Tie-down chain has to be caught at any link, by hand, with a hook that can't slide along it. The chain has 10 mm bar. Each link stands at right angles to the next and is much wider than its bar.

The hook hangs for good on a closed link of 14 mm round bar, 24 mm wide inside, and must swing on it.

Working load is 24 kN, from the chain's seat to the hanging link. Proof load is 48 kN without lasting set, and it must not break below 72 kN. The hook is thrown on decks, and used in frost, rain and salt. Drivers carry several tools, so mass matters. 60,000 a year.

To catch at any link, the hook has a narrow slot: one link enters edgewise, and the next stands across and bears on the hook's side. At 13 mm, the slot gives a 10 mm bar 3 mm of play.

The eye has a 17 mm hole for the 14 mm bar, and a 12 mm round section that swings inside the link. It sits 42 mm above the seat's centre and 23 mm to one side, over the back, so the slot's mouth stays open.

The line of pull from seat to eye runs on the slot's side of the back's middle. This bends back and bow, so the section grows to 30 x 23 mm round the seat and thins to a small tip, where there is little load.

I choose a 42CrMo4 drop forging, quenched and tempered to 42 HRC, with drafted sides and rounded edges. The neck under the eye is the weak spot: an estimated 570 MPa at 24 kN, against a yield of about 1,150 MPa. The proof load has almost no margin there and must be tested.

The part in CadQuery (millimetres):

```python
"""Grab hook."""

from math import cos, radians, sin, tan
import cadquery as cq

DRAFT = 5  # degrees; the hook's sides get 2 more, so 7
SLOT_W = 13  # for 3/8 in (10 mm) transport chain
SEAT = SLOT_W / 2
HOOK_EYE, HOOK_EYE_R, HOOK_EDGE = (-23, 42), 14.5, 6
HOOK_EYE_BAR = 12
HOOK_ROWS = [  # sections from the eye to the tip: place on the inner edge, heading, width, thickness
    ((-SEAT, 39), 190, 27, 10), ((-SEAT, 30), 188, 26, 11.5), ((-SEAT, 20), 184, 25, 14.5), ((-SEAT, 10), 181, 26, 18),
    *[((SEAT * cos(radians(a)), SEAT * sin(radians(a))), a, w, t) for a, w, t in
      [(180, 27.5, 21), (210, 29.5, 22.5), (240, 30, 23), (270, 29, 23), (300, 26.5, 22), (330, 24, 20), (360, 21.5, 18.5)]],
    ((SEAT, 9), 0, 19, 16), ((SEAT + 0.5, 18), 0, 15.5, 13), ((SEAT + 2, 26), 0, 12, 10.5),
    ((SEAT + 3.5, 33), 0, 9.5, 9), ((SEAT + 5, 36.5), 0, 7.5, 7), ((SEAT + 7, 38), 0, 4, 3.5)]


def symmetric(half):
    """A face that is symmetric about x, from the corners (x, y, radius) of its upper half, left to right."""
    corners = [(x, -y, r) for x, y, r in half if y] + half[::-1]
    face = cq.Face.makeFromWires(cq.Wire.makePolygon([cq.Vector(x, y, 0) for x, y, _ in corners], close=True))
    for x, y, r in corners:
        if r:
            corner = min(face.Vertices(), key=lambda v: (v.Center() - cq.Vector(x, y, 0)).Length)
            face = face.fillet2D(r, [corner])
    return face


sections = []
for inner, angle, w, t in HOOK_ROWS:
    lean, r = t / 2 * tan(radians(DRAFT + 2)), min(0.42 * t, HOOK_EDGE)
    a = radians(angle)
    plane = cq.Plane(origin=(*inner, 0), xDir=(cos(a), sin(a), 0), normal=(sin(a), -cos(a), 0))
    face = symmetric([(0, 0, 0), (lean, t / 2, r), (w - lean, t / 2, r), (w, 0, 0)])
    sections.append(face.moved(cq.Location(plane)).outerWire())

hook = cq.Workplane(obj=cq.Solid.makeLoft(sections)).clean()

eye = cq.Workplane("XY", origin=(*HOOK_EYE, 0)).cylinder(2 * HOOK_EYE_BAR, HOOK_EYE_R)
ring = cq.Solid.makeTorus(HOOK_EYE_R, HOOK_EYE_BAR / 2).moved(cq.Location((*HOOK_EYE, 0), (0, 0, 1), 90))

result = hook.cut(eye).union(cq.Workplane(obj=ring))
```
